One sheet of the stator stack in an eight-pole, three-phase servo motor. Dimensions are from the centre.

- The stack is 90 mm long and is shrunk into an aluminium housing bored to 124 mm, which must still grip it at 130 °C.
- A 5 mm pin in the housing reaches in to a radius of 59.5 mm and sets the stack's angle.
- The rotor is 72.8 mm across over its magnets; its end rings, 73.2 mm, must pass through the bore.
- Twelve coils, each spanning three slots, one coil side in a slot: 32 turns of three 0.71 mm wires, inside a 0.25 mm liner.
- Flux alternates at up to 313 Hz.
- Stacks for 2,500 motors a year, so several hundred thousand sheets.

Alternating flux calls for thin, insulated sheet, so this is M270-35A, 0.35 mm thick with its varnish: 257 sheets to a stack. The varnish also bonds them. Such a number needs a progressive die.

The outside is 124.18 mm, 0.18 over the housing's bore for the shrink fit. The bore is 74 mm, 0.6 mm clear of the rotor all round and 0.4 clear of its rings.

Twelve coils with two sides each fill 24 slots. The teeth are 5 mm wide with parallel sides, so flux density stays even along them. The slots reach out to a radius of 53 mm and hold 38 mm² of copper in about 90 mm². Behind them 9.1 mm of ring remains; half a pole's flux comes through one and a half teeth, 7.5 mm, so the ring is not the bottleneck, except at the pin's notch, where about 7 mm is left.

The slot mouth is 2 mm, wide enough for single wires. The pin's notch, 5.2 mm wide, lies behind a tooth, where the ring is deepest.

CAD program (CadQuery, mm):

```python
"""Stator lamination. Electrical steel, with insulating and bonding varnish on both faces."""

import math
import cadquery as cq

STATOR_D = 124
STATOR_BORE = 74
STATOR_SHEET = 0.35  # with its varnish
SHRINK_FIT = 0.18  # goes in with the housing at 200 C, and at the widest H7 bore still grips up to 139 C
NOTCH_R = 59
NOTCH_W = 5.2
SLOTS, TOOTH_W, SLOT_MOUTH, SLOT_IN, SLOT_OUT = 24, 5, 2, 39, 53
SLOT_PITCH = 360 / SLOTS
FLANK_SIN, FLANK_COS = math.sin(math.pi / SLOTS), math.cos(math.pi / SLOTS)
SLOT_R = (SLOT_OUT * FLANK_SIN - TOOTH_W / 2) / (1 + FLANK_SIN)


def slope(degrees):
    return math.tan(math.radians(degrees))


def slot_side(r):
    """Half the slot's width at r: the teeth have parallel flanks."""
    return r * slope(SLOT_PITCH / 2) - TOOTH_W / 2 / FLANK_COS


knee = SLOT_OUT - SLOT_R - SLOT_R * FLANK_SIN
slot = (
    cq.Workplane("XY")
    .moveTo(STATOR_BORE / 2 - 1, -SLOT_MOUTH / 2)
    .lineTo(SLOT_IN - 1, -SLOT_MOUTH / 2)
    .lineTo(SLOT_IN, -slot_side(SLOT_IN))
    .lineTo(knee, -slot_side(knee))
    .threePointArc((SLOT_OUT, 0), (knee, slot_side(knee)))
    .lineTo(SLOT_IN, slot_side(SLOT_IN))
    .lineTo(SLOT_IN - 1, SLOT_MOUTH / 2)
    .lineTo(STATOR_BORE / 2 - 1, SLOT_MOUTH / 2)
    .close()
    .extrude(STATOR_SHEET)
)
slots = (
    cq.Workplane("XY")
    .polarArray(0, SLOT_PITCH / 2, 360, SLOTS)
    .eachpoint(lambda loc: slot.val().moved(loc))
)
notch = cq.Workplane("XY").center(NOTCH_R + 5, 0).rect(10, NOTCH_W).extrude(STATOR_SHEET)

lamination = (
    cq.Workplane("XY")
    .circle((STATOR_D + SHRINK_FIT) / 2)
    .circle(STATOR_BORE / 2)
    .extrude(STATOR_SHEET)
    .cut(cq.Workplane(obj=cq.Compound.makeCompound(slots.vals())))
    .cut(notch)
)

result = lamination
```
